- A soft guard under the lower edge of a delivery robot's base, against shoes and loose objects. One goes at each end: 3,000 a year.
- Datum: the robot's centre and the floor. The rear is the front turned round.
- It fixes to a cover's flange, flat from 10 to 15 mm inside this outline: 201 mm to each side at the centre, 245 mm ahead, corners of 75 mm radius, sides closing by 0.6 degrees towards the front.
- The flange is 36 mm above the floor at the front and 34 mm near the wheels. It ends 74 mm ahead of the centre, where the wheel openings begin.
- Casters swing within 59 mm of points 123 mm to each side, 168 mm ahead.
- Keep 20 mm of floor clearance for ramps and sills.
- Scuffs, mop water and cleaning agents.

It must yield when kicked and put up with wet cleaning, which suits EPDM. The shape is a plain horseshoe strip, so it can be pressed in an open cavity under a flat plate, a simple tool for a hidden part.

- Height 11 mm: the lower edge runs 25 mm above the floor at the front and 23 mm by the wheels.
- Thickness 5 mm at the root: it lies 10 to 15 mm inside the outline, on the whole flat of the flange, and is bonded there. That leaves at least 2 mm to the swinging casters.
- Both faces taper by 1 degree, which thins the lower edge to 4.6 mm and lets the strip leave its cavity.
- The ends stop 80 mm ahead of the centre, 6 mm short of the wheel openings.
- It is symmetrical from left to right, so one pattern serves both ends of the robot.

The part in CadQuery (millimetres):

```python
"""Skirt."""

import math
import cadquery as cq

DEPTH = 490
CORNER = 75
END = DEPTH / 2
DRAFT = 0.6                                         # the base's sides and top lean away from its parting
BASE_SIDE = 201
SKIRT_INSET, SKIRT_THICK, SKIRT_HIGH = 10, 5, 11


def tan(degrees):
    return math.tan(math.radians(degrees))


def block(x, y, z):
    """The room between the two x, y and z."""
    (x0, x1), (y0, y1), (z0, z1) = sorted(x), sorted(y), sorted(z)
    return cq.Workplane("XY", origin=(x0, y0, z0)).box(x1 - x0, y1 - y0, z1 - z0, centered=False)


FAR = (-1200, 1200)


def base_plan(inset, past=0):
    """The front half of the base's footprint; its sides lean in from the parting."""
    side = BASE_SIDE - inset
    points = [(-side - past * tan(DRAFT), past), (-side + (END - inset) * tan(DRAFT), inset - END),
              (side - (END - inset) * tan(DRAFT), inset - END), (side + past * tan(DRAFT), past)]
    return cq.Sketch().polygon(points + points[:1]).vertices("<Y").fillet(CORNER - inset).reset()


def make_skirt():
    """A rubber guard under each base cover; it hangs from z = 0."""
    skirt = cq.Workplane("XY").placeSketch(base_plan(SKIRT_INSET)).extrude(-SKIRT_HIGH, taper=1)
    room = (
        cq.Workplane("XY", origin=(0, 0, -SKIRT_HIGH))
        .placeSketch(base_plan(SKIRT_INSET + SKIRT_THICK - 0.2, 5))
        .extrude(SKIRT_HIGH, taper=1)
    )
    return skirt.cut(room).cut(block(FAR, (-80, 20), FAR))


result = make_skirt()
```
